A battery door on the back of a sensor case has to keep out water jets (IPX5), and this part is its seal. The door is opened every few years, at 0 to 55 °C. We build 50,000 a year.

All sizes are centred on the door. Its inside is a flat tray of 36 x 58.4 with corners of 2.5. Opposite lies the flat rim of the cell bay, whose mouth is 30 x 52. With the door latched, tray floor and rim are 1.85 apart. The seal stays in the door when it comes off and must not cover the mouth, where the cells pass. The door is a thin moulding on a spring latch, so keep the total push under 20 N.

The limit on push rules out solid rubber over such a wide frame. Closed-cell sponge seals at low pressure and does not soak up water.

At 3 mm free thickness it closes to 1.85, a squeeze of 38 %, which leaves room for unevenness in the door and rim. The frame covers about 530 mm². If the sponge pushes back with some 25 kPa, that is 13 N; the sheet's real stiffness has to be checked.

It is cut from adhesive-backed sheet with a steel-rule die, so it is a plain flat frame that sticks to the tray. The outside fills the tray, which also locates it. The sides are 3 wide, stout enough to cut and handle without tearing, and leave a window of 30 x 52.4, level with the mouth at the sides and 0.2 clear at each end. The window's corners are 0.5.

The model, in CadQuery:

```python
"""Liner. A frame in the door's rim that seals round the bay."""

import cadquery as cq

DOOR_W = 39
DOOR_L = 61.4
DOOR_R = 4
DOOR_T = 1.5
LINER_T, LINER_W, LINER_R = 3, 3, 0.5  # soft closed-cell sponge, squeezed 38 % with about 13 N

width, length = DOOR_W - 2 * DOOR_T, DOOR_L - 2 * DOOR_T
opening = (
    cq.Workplane("XY")
    .rect(width - 2 * LINER_W, length - 2 * LINER_W)
    .extrude(LINER_T)
    .edges("|Z")
    .fillet(LINER_R)
)
liner = (
    cq.Workplane("XY")
    .rect(width, length)
    .extrude(LINER_T)
    .edges("|Z")
    .fillet(DOOR_R - DOOR_T)
    .cut(opening)
)

result = liner
```
